Hollow motor shaft of a robot joint, turning at 3,000 rpm round a slow cable tube of Ø19. Heights are from its gear end.

- Gear end: a seal lip runs on the end face. A floating coupling ring, 3.5 to 8.5 mm, takes torque from two flats 23.5 apart, with a 25 mm DIN 471 circlip in front of it. The gear's cam, bore Ø25.4, floats round the shaft from 3.5 to 15.4 mm.
- Ball bearings 25 × 37 × 7 at 15.5 and 49.5 mm; inner rings up to Ø28.8.
- Magnet rotor: bore Ø51, 19 long, from 27.5 mm.
- Brake disc: same flats, within 59.5 to 63 mm.
- Encoder sleeve: bore Ø23, outside Ø25, front end at 63 mm; the bearing in its bore begins at 71.2 mm.
- Torque 1.9 N m lasting, 2.9 peak.
- Low inertia; rear bearing seat true to the front within 0.01 mm.
- 1,500 a year.

The cable tube sets the inside and the bearings the outside. A Ø20.5 bore leaves 0.75 mm round the tube, and 1.5 mm of wall at the flats. That is thin but ample: 2.9 N m makes about 2.5 MPa of shear there.

C45 is turned, then the gear end's outside, the journals and the sleeve's seat are ground. The journals are k5, so the inner rings sit tight. Between them the shaft is Ø27.9 and forms both bearing shoulders. The rotor is bonded on a Ø50.96 drum, against a rim 2 mm larger that sets its place. Solid, that drum would be the heaviest part of the shaft, so eight Ø8 holes run through it and take out about 64 g.

Two pairs of flats drive coupling and brake, so there are no keys to weaken the wall. At the rear the encoder sleeve is pressed on Ø23.03 against a step, and the shaft ends at 70.7 mm, half a millimetre short of the bearing in the sleeve.

CAD program (CadQuery, mm):

```python
"""Large rotor shaft. Levels in the code count from the joint's ring: the gear end is at 30.5, and z runs toward the encoder.
The result stands in the robot's base joint, 109 higher, with its gear end at z = 139.5."""

import cadquery as cq

BASE_HEIGHT = 109  # floor to the first ring
POSE = dict(base=134.5)
LEAD = 0.5  # lead-in chamfer
EDGE = 0.3  # broken edge
PLAY = 0.04
K5 = 0.006

spline_z = 33.5
ball, ball_z = (25, 37, 7, 28.8), (46, 80)  # rotor bearings: bore, outside, width, inner ring
stack, stack_z, rotor_bore = 18, 58.5, 51
circlip = (1.2, 23.9, 1.3, 3, 4.4)  # DIN 471: thickness, groove, groove's width, back, lugs
shaft_bore, flats = 20.5, 23.5
tube_ball = (17, 23, 4, 20.2)  # at the cable tube's encoder end
plate_z, plate_t = 83.5, 6.5
brake_h = 14
drum_holes = 8

# levels that follow from those above
brake_z = plate_z + plate_t
encoder_z = brake_z + brake_h + 0.5
hub_z, ring_z = brake_z + 3.5, encoder_z + 1.2  # the shoulders under the encoder hub, and under both magnet rings
tube_ball_z = ring_z - tube_ball[2]
cam_z = spline_z + 0.5  # the wave generator's face
shaft_z, shaft_end = cam_z - 3.5, tube_ball_z - 0.5
HUB_PRESS = 0.03

d, journal, collar, drum = ball[0] - PLAY, ball[0] + K5, ball[3] - 0.9, rotor_bore - PLAY
cam, ring = ball[0] - PLAY / 2, tube_ball[1] + HUB_PRESS
(front, rear), wide = ball_z, ball[2]
low, high, groove = stack_z - 0.5, stack_z + stack + 0.5, cam_z - circlip[2]

# Corners (diameter, z) of the turned outline
outline = [
    (shaft_bore, shaft_z), (cam, shaft_z),
    (cam, groove), (circlip[1], groove), (circlip[1], cam_z), (cam, cam_z),
    (cam, front - 0.3), (journal, front), (journal, front + wide), (collar, front + wide),
    (collar, low - 1.2), (drum + 2, low - 1.2), (drum + 2, low), (drum, low),
    (drum, high - LEAD), (drum - 2 * LEAD, high), (collar, high),
    (collar, rear), (journal, rear), (journal, rear + wide), (d, rear + wide + 0.3),
    (d, hub_z), (ring, hub_z), (ring, shaft_end), (shaft_bore, shaft_end),
]

shaft = (
    cq.Workplane("XZ")
    .polyline([(diameter / 2, z) for diameter, z in outline])
    .close()
    .revolve(360, (0, 0, 0), (0, 1, 0))
    .faces("<Z or >Z")
    .edges()
    .chamfer(EDGE)
)

shaft = shaft.cut(
    cq.Workplane("XY", origin=(0, 0, low - 1.2))
    .polarArray((drum + collar) / 4, 180 / drum_holes, 360, drum_holes)
    .circle(8 / 2)
    .extrude(high - low + 1.2)
)

# From where to where two flats drive the brake disc and the wave generator's Oldham ring.
for low, high in ((shaft_z, front - 1), (brake_z, hub_z)):
    shaft = shaft.cut(
        cq.Workplane("XY", origin=(0, 0, low))
        .circle(ball[0])
        .rect(1.5 * ball[0], flats)
        .extrude(high - low)
    )

result = shaft.rotate((0, 0, 0), (0, 0, 1), POSE["base"]).translate((0, 0, BASE_HEIGHT))
```
